- Base beam of a towed battery module in a pipe crawler.
- Datum: middle of the module; y forward, z up. The battery box, 84 wide, seats at z = -1. Eight M4 screws from below hold it, at x = ±34.5 and y = -80, -25, 30 and 105; its cables come down through a 10 mm hole at y = 115.
- The drawbar enters from the front: shoulder at y = 162.5, z = -27, rising 10 degrees to the rear. Its spigot is 25 mm across for 32 mm, then 22 mm up to 40 mm, with a keyed plug at its end. A 3 mm key pin stands 2 mm proud on top of the spigot, 5 mm behind the shoulder.
- Recovery puts 600 N and 182 N m on that joint.
- Wheel plates at x = ±42, with M6 holes at y = -58 and 76, z = -18.
- A data converter, 30 x 70 x 14, lies inside at y = -30. Its M14 tether socket leaves the rear at z = -12.5, between two M4 screws of a tail piece.
- The tail hangs low on the road: keep it clear of the floor.
- 1 bar inside, wet outside; 10 a year.

The towing joint sets the front end. I leave a lug 38 mm wide and 38 high round the drawbar's socket, in one piece with the beam. At 182 N m its section sees about 22 MPa. Radii of 8.5 mm lead the load into the beam. A welded lug would soften the 6061, so all of it is milled from one block, and the socket is bored on an angle plate at 10 degrees.

The socket is 40.3 mm deep: the drawbar seats on its shoulder only. Two M6 set screws from the sides hold it.

The beam is 280 x 84 x 33 mm. A trough 50 mm wide takes converter and cables, over a floor 7 mm thick. The side walls are 17 mm, so the wheel plates' M6 threads end inside them and can't leak. A cord groove runs round the trough's rim.

From y = -78 the underside rises by 10 mm to the tail, where the module hangs lowest, and works as a skid.

The model, in CadQuery:

```python
"""Carrier."""

import cadquery as cq

PITCH = {2.5: 0.45, 4: 0.7, 6: 1}  # ISO 261
CLEARANCE = {4: 4.5, 6: 6.6}  # ISO 273
COUNTERBORE = {4: 7.6}
GROOVES = {2: (2.7, 1.5)}  # seal cord: width, depth
LEAD = 0.5  # lead-in chamfer
TIP_ROOM = 0.3  # between a spigot's end and the floor of its bore, so that only its shoulder seats
RUN_ON = 1.6  # pitches: of a tap past its screw, and of the drill past the tap
SMALL_INSERT_D = 14
INSERT_L = 6
INSERT_RIB = (2, 0.7)
INSERT_LEDGE = 1


def grid(us, vs):
    return [(u, v) for u in us for v in vs]


def pair(size):
    return (-size, size)


AXLE_Z = 65
HULL_Y = 125
SEAL_LAND = 2.5
HINGE_Y = -HULL_Y - 21
REAR_R = 60
MODULE_Y, MODULE_PITCH, MODULE_AXLE = -401, 10, (9, -5)  # its axle: on the floor plan, and y and z on the module
BOX_X = 42
BOX_BOTTOM = -1
CARRIER_Y, CARRIER_BOTTOM, CARRIER_CHAMFER = (-128, 152), -34, 4
SKID = (-78, -24)  # the underside rises from this y to this z at the tail
TROUGH, TROUGH_FLOOR, TROUGH_STEP, TROUGH_TAIL = (25, -100, 122), -27, (110, -10), (-72, -20)
PLATE_T = 9
PLATE_TOP = -2
PLATE_R = 24
TAIL_BASE = 5
TETHER_Z = -12.5
TETHER_THREAD = 14
DRAWBAR_L, SPIGOT, SPIGOT_STEP, DRAWBAR_GRUB = 100, (22, 40), (25, 32), 127  # the seal is smaller than the bore that the set screws break into
DRAWBAR_KEY_D, DRAWBAR_KEY_PROUD = 3, 2
LUG_X, LUG_REAR, LUG_TOP, LUG_BOTTOM, LUG_ROOT = 19, 112, -8, -46, 8.5  # round the drawbar's socket, which bears 180 N m when the recovery rope rises in a manhole
REAR_AXLE = cq.Location((0, *MODULE_AXLE))
MODULE = cq.Location((0, MODULE_Y, REAR_R)) * cq.Location((0, 0, 0), (1, 0, 0), MODULE_PITCH) * REAR_AXLE.inverse
DRAWBAR = cq.Location(cq.Plane((0, HINGE_Y, AXLE_Z), (1, 0, 0), (0, -1, 0)))
TOW = MODULE.inverse * DRAWBAR  # the drawbar, seen from the carrier


def bore(at, d, depth):
    return at.circle(d / 2).extrude(-depth)


def thread(at, d, depth):
    """A tapped hole, and the tap drill's run-on below it."""
    return bore(at, d, depth).union(bore(at, d - PITCH[d], depth + RUN_ON * PITCH[d]))


def tap(at, d, length):
    return thread(at, d, length + RUN_ON * PITCH[d])


def keyway(z, width, reach, depth):
    """It runs down the drawbar's socket from that z, and reaches out along the drawbar's y."""
    return (
        cq.Workplane(cq.Plane(TOW * cq.Location((0, 0, z))))
        .center(0, reach / 2)
        .rect(width, reach)
        .extrude(depth)
    )


def room(half, y0, y1, r, depth, grow=0):
    """A pocket with rounded corners, down from the carrier's top."""
    return (
        cq.Workplane("XY", origin=(0, (y0 + y1) / 2, BOX_BOTTOM))
        .rect(2 * (half + grow), y1 - y0 + 2 * grow)
        .extrude(-depth)
        .edges("|Z")
        .fillet(r + grow)
    )


def groove(cord):
    """The groove for the seal cord round the trough."""
    width, depth = GROOVES[cord]
    outer = room(*TROUGH, 6.5, depth, SEAL_LAND + width / 2)
    inner = room(*TROUGH, 6.5, depth, SEAL_LAND - width / 2)
    return outer.cut(inner)


def tow_lug():
    return (
        cq.Workplane("XY", origin=(0, LUG_REAR + 50, LUG_BOTTOM))
        .slot2D(100, 2 * LUG_X, 90)
        .extrude(LUG_TOP - LUG_BOTTOM)
        .cut(cq.Workplane(cq.Plane(TOW)).rect(200, 200).extrude(DRAWBAR_L))
    )


def drawbar_socket():
    """The stepped bore for the spigot, with the insert's seat at its end."""
    step = DRAWBAR_L + SPIGOT_STEP[1] + 0.5
    floor = DRAWBAR_L + SPIGOT[1] + TIP_ROOM
    r_step, r_spigot = SPIGOT_STEP[0] / 2, SPIGOT[0] / 2
    r_insert, r_ledge = (SMALL_INSERT_D + 0.1) / 2, SMALL_INSERT_D / 2 - INSERT_LEDGE
    profile = [
        (0, DRAWBAR_L),
        (r_step + LEAD, DRAWBAR_L),
        (r_step, DRAWBAR_L + LEAD),
        (r_step, step),
        (r_spigot + LEAD, step),
        (r_spigot, step + LEAD),
        (r_spigot, floor),
        (r_insert, floor),
        (r_insert, floor + INSERT_L),
        (r_ledge, floor + INSERT_L),
        (r_ledge, floor + INSERT_L + 10),
        (0, floor + INSERT_L + 10),
    ]
    section = cq.Plane(TOW * cq.Location(cq.Plane((0, 0, 0), (1, 0, 0), (0, -1, 0))))
    key_slot = (DRAWBAR_KEY_D + 0.06, r_step + DRAWBAR_KEY_PROUD + 0.3, 7.5)  # width, reach, depth
    rib_way = (INSERT_RIB[0] + 0.04, SMALL_INSERT_D / 2 + INSERT_RIB[1] + 0.1, INSERT_L)
    return (
        cq.Workplane(section)
        .polyline(profile)
        .close()
        .revolve(360, (0, 0), (0, 1))
        .union(keyway(DRAWBAR_L, *key_slot))
        .union(keyway(floor, *rib_way))
    )


carrier = (
    cq.Workplane("YZ")
    .polyline([
        (CARRIER_Y[0], BOX_BOTTOM),
        (CARRIER_Y[1], BOX_BOTTOM),
        (CARRIER_Y[1], CARRIER_BOTTOM),
        (SKID[0], CARRIER_BOTTOM),
        (CARRIER_Y[0], SKID[1]),
    ])
    .close()
    .extrude(BOX_X, both=True)
    .faces(">Z")
    .edges("|Y")
    .chamfer(CARRIER_CHAMFER)
)
carrier = carrier.union(tow_lug())

# the lug's root
root = (
    cq.Sketch()
    .push([(0, CARRIER_Y[1])])
    .rect(2 * (LUG_X + LUG_ROOT), 2 * LUG_ROOT)
    .reset()
    .push(grid(pair(LUG_X + LUG_ROOT), [CARRIER_Y[1] + LUG_ROOT]))
    .circle(LUG_ROOT, mode="s")
    .reset()
)
carrier = carrier.union(
    cq.Workplane("XY", origin=(0, 0, CARRIER_BOTTOM)).placeSketch(root).extrude(LUG_TOP - CARRIER_BOTTOM)
)

# the trough and its seal
carrier = (
    carrier
    .cut(room(*TROUGH, 6.5, BOX_BOTTOM - TROUGH_STEP[1]))
    .cut(room(*TROUGH[:2], TROUGH_STEP[0], 6.5, BOX_BOTTOM - TROUGH_TAIL[1]))
    .cut(room(TROUGH[0], TROUGH_TAIL[0], TROUGH_STEP[0], 6.5, BOX_BOTTOM - TROUGH_FLOOR))
    .cut(groove(2))
)

# the drawbar's socket and its set screws
carrier = carrier.cut(drawbar_socket())
grub_at = (TOW * cq.Location((0, 0, DRAWBAR_GRUB))).toTuple()[0]
grubs = cq.Workplane("YZ", origin=(SPIGOT_STEP[0] / 2 + 10, grub_at[1], grub_at[2]))
carrier = (
    carrier
    .cut(bore(grubs, 6, 12).mirror("YZ", union=True))
    .cut(grubs.circle(CLEARANCE[6] / 2).extrude(30).mirror("YZ", union=True))
)

# the tether's gland
tether = cq.Workplane("XZ", origin=(0, CARRIER_Y[0], TETHER_Z))
carrier = (
    carrier
    .cut(bore(tether, TETHER_THREAD, 10))
    .cut(bore(tether, TETHER_THREAD - 1, TROUGH[1] - CARRIER_Y[0] + 1))
)

# the screws
box_screws = cq.Workplane("XY", origin=(0, 0, BOX_BOTTOM - 12)).pushPoints(grid(pair(34.5), (-80, -25, 30, 105)))
plate_screws = cq.Workplane("YZ", origin=(BOX_X + PLATE_T - 3.5, *MODULE_AXLE)).pushPoints(
    grid(pair(67), [(PLATE_TOP - PLATE_R) / 2])
)
tail_screws = cq.Workplane("XZ", origin=(0, CARRIER_Y[0] - TAIL_BASE, TETHER_Z)).pushPoints(grid(pair(17), [0]))
converter_screws = cq.Workplane("XY", origin=(0, -30, TROUGH_FLOOR + 2)).pushPoints(grid([0], pair(31)))
carrier = (
    carrier
    .cut(box_screws.circle(CLEARANCE[4] / 2).extrude(20))
    .cut(bore(box_screws, COUNTERBORE[4], 25))
    .cut(tap(plate_screws, 6, 16).mirror("YZ", union=True))
    .cut(tap(tail_screws, 4, 12))
    .cut(tap(converter_screws, 2.5, 5))
)

result = carrier
```
